Leads run down through an opening in a steel plate on which cleaners spill disinfectant. Protect the leads from the cut edge, and keep standing liquid out of the opening: its mouth should be at least 10 mm above the plate.

The opening is 21 × 30 mm with corner radii of 2 mm. The plate is 4 mm thick and powder coated. Directly under it a steel duct goes on, 21 mm wide inside and flush with the opening on both long sides and at the front.

Up to three leads pass, the thickest 6 mm. One of them is pulled through by some 250 mm whenever the unit above is lifted off, and the part must stay put. It goes in by hand from above. Each robot has two such openings, so we need 2,000 a year.

Rubber solves edge and seal in one piece. EPDM withstands the disinfectant, and a small compression mould suits the shape.

The lower part is a sleeve 8 long. It is 0.3 a side larger than the opening, so it grips by its own squeeze, and it reaches 4 past the plate into the duct. That covers both steel edges where the leads rub. Its wall is 1.8, which leaves a passage of about 18 × 27 for the leads.

Above the plate the collar stands 12 high. Its foot is 27 × 36 and so rests on 3 mm of plate all round. That shoulder stops it from being pulled down with a lead. But the lead runs upward when the unit above is lifted, and against that the sleeve has only its squeeze: no lip catches under the plate, and on three sides the flush duct leaves no room for one. By squeeze alone it can creep out and bare the steel edge. So I have the foot glued to the plate, all round and over its full 3 mm, with a cyanoacrylate made for EPDM. Foot and plate are first wiped with isopropyl alcohol. As the glue grabs within seconds, the sleeve is pushed in until the foot is just clear of the plate, and only then does the glue go under the foot and the collar down. A worn collar has to be cut away. The outside leans in by 3 degrees to leave the mould, and the wall up there stays thick enough, nearly 4, to stand upright when a lead leans on it.

The model, in CadQuery:

```python
"""Duct collar. It stands above what is spilt on the top plate, and its foot is glued down, since leads are drawn up through it."""

import math
import cadquery as cq

DRAFT = 0.6
DUCT_W = 25
DUCT_T = 2
LINER_T, LINER_H, LINER_RIM, LINER_GRIP = 1.8, 8, 3, 0.3  # the sleeve's wall and length, the foot's overhang on the plate, and the squeeze a side
MOUTH_D = 30
MOUTH_H = 12


def tan(degrees):
    return math.tan(math.radians(degrees))


def rounded(w, d, r):
    return cq.Sketch().rect(w, d).vertices().fillet(r)


depth = MOUTH_D
height = MOUTH_H


def outline(more):
    return rounded(DUCT_W - 2 * DUCT_T + 2 * more, depth + 2 * more, DUCT_T + max(more, -1))


rim = cq.Workplane("XY").placeSketch(outline(LINER_RIM)).extrude(height, taper=3)
sleeve = cq.Workplane("back").placeSketch(outline(LINER_GRIP)).extrude(LINER_H, taper=DRAFT)
bore = (
    cq.Workplane("back", origin=(0, 0, height))
    .placeSketch(outline(LINER_GRIP - LINER_T + height * tan(DRAFT)))
    .extrude(height + LINER_H, taper=DRAFT)
)

result = rim.union(sleeve).cut(bore)
```
